Forty treatment tubes plug into this plate on a radiotherapy machine. Their sockets lie on a 55 mm radius; each connector has a 4 mm shank under a 5.5 mm shoulder, a click groove 2.9 mm below the shoulder and a neck from 3.8 to 6.2 mm below it. The plate rests on a head plate with a 120 mm bore, on four M4 screws (every 90 degrees from 0) and two 4 mm dowels (at 20 and 200 degrees), all at 68 mm radius. Directly beneath, a 1.9 mm locking ring must close on the necks. Its M4 stud, at 69 mm radius, swings from 318 to 322 degrees. The underside also holds a 21 x 5 mm bearing with a 0.6 mm spring washer on the centre, and a switch on M3 screws at (62.6, -28.3) and (67.6, -19.6). The head plate is recessed for the ring and cut away under the stud and the switch. The surrounding trim's bore is 148.6 mm. Disinfected daily; 150 a year.

The locking ring fixes the height of everything. The shoulders seat on counterbore floors 3.94 mm above the underside, so the necks span the ring's 1.9 mm. These floors are the reference plane from which the source's position counts.

The plate is 7.94 mm thick, which gives counterbores 4 mm deep to guide the shoulders. The counterbores are 5.6 mm wide: at 5.5 mm, exactly the size of the shoulders, they would leave them no clearance to enter. Forty places at 55 mm radius lie 8.6 mm apart and leave 3.0 mm of metal between counterbores.

A groove in the underside, 2.1 mm deep, holds one O-ring that reaches about 0.5 mm into every socket and clicks into the connectors. One ring does the work of forty springs.

The bearing's seat is 5.6 mm deep and leaves a closed 2.3 mm floor above it. A curved slot for the stud limits the ring's turn. Everything is milled from stainless 304, which stands disinfectant and years of plugging. The diameter is 148 mm.

The model, in FreeCAD:

```python
"""Port plate. z points up; the underside lies at z = -5, the top at z = 2.94."""

import math
import FreeCAD as App
import Part
from FreeCAD import Vector


def sin(degrees):
    return math.sin(math.radians(degrees))


def cos(degrees):
    return math.cos(math.radians(degrees))


def polar(radius, degrees, z=0):
    return Vector(radius * cos(degrees), radius * sin(degrees), z)


UP = Vector(0, 0, 1)
DOWN = Vector(0, 0, -1)
PITCH = {3: 0.5, 4: 0.7, 5: 0.8, 6: 1, 8: 1.25, 10: 1.5, 12: 1.75}
TAP_DRILL = {3: 2.5, 4: 3.3, 5: 4.2, 6: 5, 8: 6.8, 10: 8.5, 12: 10.2}
CLEAR = {3: 3.4, 4: 4.5, 5: 5.5, 6: 6.6, 8: 9}
HEAD_ROOM = {3: 6.5, 4: 8, 5: 10, 6: 11, 8: 15}
DOWEL = 4                               # ISO 2338 m6: pressed into one piece, sliding in the other
DOWEL_SLIDE = DOWEL + 0.03
LEAD_IN = 0.5
B6801 = (12, 21, 5)
WALL = 5
WAVE = 0.6
PORTS, PORT_R, PORT, PORT_SEAT = 40, 55, 4, (5.6, 4)  # each seat is 0.1 wider than the shoulder of 5.5
DETENT_GROOVE = (55.8, 58.6, 2.1)
PORT_PLATE = (148, 7.94)
PORT_SCREW_R = 68
PORT_TOP = PORT_PLATE[1] - WALL
PORT_DOWELS = [polar(PORT_SCREW_R, a, PORT_TOP) for a in (20, 200)]
LOCK_TURN = 4
LOCK_STUD_R, LOCK_ANGLE, LOCK_TAB = 69, 318, 12  # outside the circle of tubes
TAB_SKEW, TAB_GAP = 8, 0.4              # shut, the tab's flank lies parallel to its probe's face
PROBE_SCREWS = (10, 20)


def bore(diameter, depth, place, way=DOWN):
    """A hole that runs from place along way."""
    return Part.makeCylinder(diameter / 2, depth, place, way)


def tapped(size, depth, place, way=DOWN):
    """A blind thread, with room under it for the tap."""
    drill = bore(TAP_DRILL[size], depth + 2.5 * PITCH[size], place, way)
    return bore(size, depth, place, way).fuse(drill)


def seat(diameter, depth, place, way=DOWN):
    """A bore that something is fitted into, with its lead-in."""
    lead_in = Part.makeCone(diameter / 2 + LEAD_IN, diameter / 2, LEAD_IN, place, way)
    return bore(diameter, depth, place, way).fuse(lead_in)


def ports(turn=0):
    return [polar(PORT_R, 180 + turn + 360 * k / PORTS, PORT_TOP) for k in range(PORTS)]


def locked_tab():
    """Where the lock ring's tab stands when it is shut; x points outward."""
    angle = LOCK_ANGLE + LOCK_TURN
    return App.Placement(polar(LOCK_STUD_R, angle), App.Rotation(UP, angle))


def lock_probe():
    """The face of the probe that sees the shut tab; x points away from the tab."""
    angle = TAB_SKEW + 90
    return locked_tab() * App.Placement(polar(LOCK_TAB / 2 + TAB_GAP, angle), App.Rotation(UP, angle))


def stud_track(width):
    start, end = LOCK_ANGLE, LOCK_ANGLE + LOCK_TURN
    middle = (start + end) / 2
    inner, outer = LOCK_STUD_R - width / 2, LOCK_STUD_R + width / 2
    start_tip = polar(LOCK_STUD_R, start) + polar(width / 2, start - 90)
    end_tip = polar(LOCK_STUD_R, end) + polar(width / 2, end + 90)
    arcs = [
        Part.Arc(polar(outer, start), polar(outer, middle), polar(outer, end)),
        Part.Arc(polar(outer, end), end_tip, polar(inner, end)),
        Part.Arc(polar(inner, end), polar(inner, middle), polar(inner, start)),
        Part.Arc(polar(inner, start), start_tip, polar(outer, start)),
    ]
    return Part.Face(Part.Wire([arc.toShape() for arc in arcs]))


def port_plate_blank():
    """Each connector's shoulder seats on the floor of its counterbore, the reference plane."""
    (diameter, thickness), track = PORT_PLATE, stud_track(4.1)
    plate = Part.makeCylinder(diameter / 2, thickness, Vector(0, 0, -WALL))
    holes = []
    for place in ports():
        holes.append(bore(PORT + 0.1, thickness, place).fuse(bore(*PORT_SEAT, place)))
    for angle in (0, 90, 180, 270):
        place = polar(PORT_SCREW_R, angle, PORT_TOP)
        holes.append(bore(CLEAR[4], thickness, place).fuse(bore(HEAD_ROOM[4], 4.44, place)))
    for place in PORT_DOWELS:
        holes.append(bore(DOWEL_SLIDE, thickness, place))
    track.translate(Vector(0, 0, -10))
    holes.append(track.extrude(Vector(0, 0, 20)))
    holes.append(seat(B6801[1], B6801[2] + WAVE, Vector(0, 0, -WALL), UP))
    for x in PROBE_SCREWS:
        holes.append(tapped(3, 4.8, lock_probe().multVec(Vector(x, 0, -WALL)), UP))
    return plate.cut(holes)


blank, (inner, outer, depth) = port_plate_blank(), DETENT_GROOVE
underside = Vector(0, 0, -WALL)
groove = Part.makeCylinder(outer, depth, underside).cut(Part.makeCylinder(inner, depth, underside))

result = blank.cut(groove).removeSplitter()
Part.show(result)
```
